- Holds hydraulic hoses where they leave a saw's frame for its moving head, and again where they reach the head.
- Datum: the middle of the part's width, on the line of its two M12 bolts. The bolts are at −35 and +25 mm, in a flat steel support.
- Three hoses pass 185 mm above that line, square to the support's surface: 21 mm across at −52, 36 mm at −5 and 36 mm at +48.
- One of the three places guides thinner hoses through the same openings.
- The hoses must not slip or chafe as the head travels 700 mm. Any one must be replaceable with its end fittings on, and those are wider than the hose.
- Seawater and sun.
- Twelve a year.

End fittings don't pass through a closed hole, so the holder is split through the hoses' centres. This piece is the lower half, and a separate cap closes it.

It is cut from 20 mm acetal sheet. Acetal doesn't rust or swell in the sea, and it doesn't wear a hose's cover as a steel edge would. Plain acetal chalks and turns brittle in the sun, so the sheet must be a black, UV-stabilised grade.

The half-round seats are cut 0.5 mm smaller than the hoses, 20.5 and 35.5 mm, so that the closed pair grips them. At least 17 mm of plastic stays between neighbouring seats, and 13 mm at the faces, where the seats' edges are rounded to 2 mm. On square edges a hose that flexes with the head would chafe. The rounding leaves 16 of the 20 mm of thickness to grip the hose. The cap is steel, and square edges would chafe there even more, so its designer is asked to round its seats' edges to 2 mm on both faces too.

Two M8 threads for the cap are tapped into the top edge at ±80 mm, outside all the hoses. They are 23 mm deep, because plastic threads need length. The body is 190 mm wide, which leaves 15 mm from each thread's axis to the side. The foot reaches 30 mm below the bolts' line and has 25 mm corners.

The part in FreeCAD (millimetres):

```python
"""Hose cleat. Split through the hoses, so that one is changed with its end fittings on.
Y counts from the foot's lower edge, 30 below the bolts' line."""

import math

import FreeCAD as App
import Part
from FreeCAD import Vector

CLEAR = {4: 4.5, 5: 5.5, 6: 6.6, 8: 9, 10: 11, 12: 13.5, 16: 17.5, 20: 22}
PITCH = {4: 0.7, 5: 0.8, 6: 1, 8: 1.25, 10: 1.5, 12: 1.75, 16: 2, 18: 1.5, 20: 2.5, 22: 1.5, 27: 2}  # M18, M22 and M27: hydraulic ports
DRAIN_HOSE_D = 21
BLADE_HOSE_D = 36
CLEAT_W = 190
CLEAT_T = 20
CLEAT_H = 215
CLEAT_BOLTS = [(-35, 30), (25, 30)]
CLEAT_HOLES = [(-52, DRAIN_HOSE_D), (-5, BLADE_HOSE_D), (48, BLADE_HOSE_D)]
CLEAT_GRIP = 0.5
CLEAT_EDGE_R = 2  # on the seats' edges, where the hoses flex; the cap's are to match
CLEAT_SCREWS_X = (-80, 80)
CLEAT_THREAD = 23


def tapped(size, depth, pitch=None):
    """A blind tapped hole down from z = 0, drilled three pitches deeper."""
    pitch = pitch or PITCH[size]
    core, floor = size - pitch, depth + 3 * pitch
    tip = core / 2 * math.tan(math.radians(20))
    thread = Part.makeCylinder(size / 2, depth, Vector(0, 0, -depth))
    drill = Part.makeCylinder(core / 2, floor, Vector(0, 0, -floor))
    point = Part.makeCone(0, core / 2, tip, Vector(0, 0, -floor - tip))
    return thread.fuse([drill, point]).removeSplitter()


cleat = Part.makeBox(CLEAT_W, CLEAT_H, CLEAT_T, Vector(-CLEAT_W / 2, 0, 0))
foot_corners = [e for e in cleat.Edges
                if abs(e.CenterOfMass.y) < 1e-6 and abs(e.CenterOfMass.z - CLEAT_T / 2) < 1e-6]
cleat = cleat.makeFillet(25, foot_corners)

holes = [Part.makeCylinder((d - CLEAT_GRIP) / 2, CLEAT_T + 2, Vector(x, CLEAT_H, -1)) for x, d in CLEAT_HOLES]
holes += [Part.makeCylinder(CLEAR[12] / 2, CLEAT_T + 2, Vector(x, y, -1)) for x, y in CLEAT_BOLTS]
cleat = cleat.cut(holes)

seat_edges = [e for e in cleat.Edges
              if isinstance(e.Curve, Part.Circle) and e.CenterOfMass.y > CLEAT_H / 2]
cleat = cleat.makeFillet(CLEAT_EDGE_R, seat_edges)

screws = []
for x in CLEAT_SCREWS_X:
    screw = tapped(8, CLEAT_THREAD)
    screw.Placement = App.Placement(Vector(x, CLEAT_H, CLEAT_T / 2), App.Rotation(Vector(1, 0, 0), -90))
    screws.append(screw)
cleat = cleat.cut(screws)

result = cleat
Part.show(result)
```
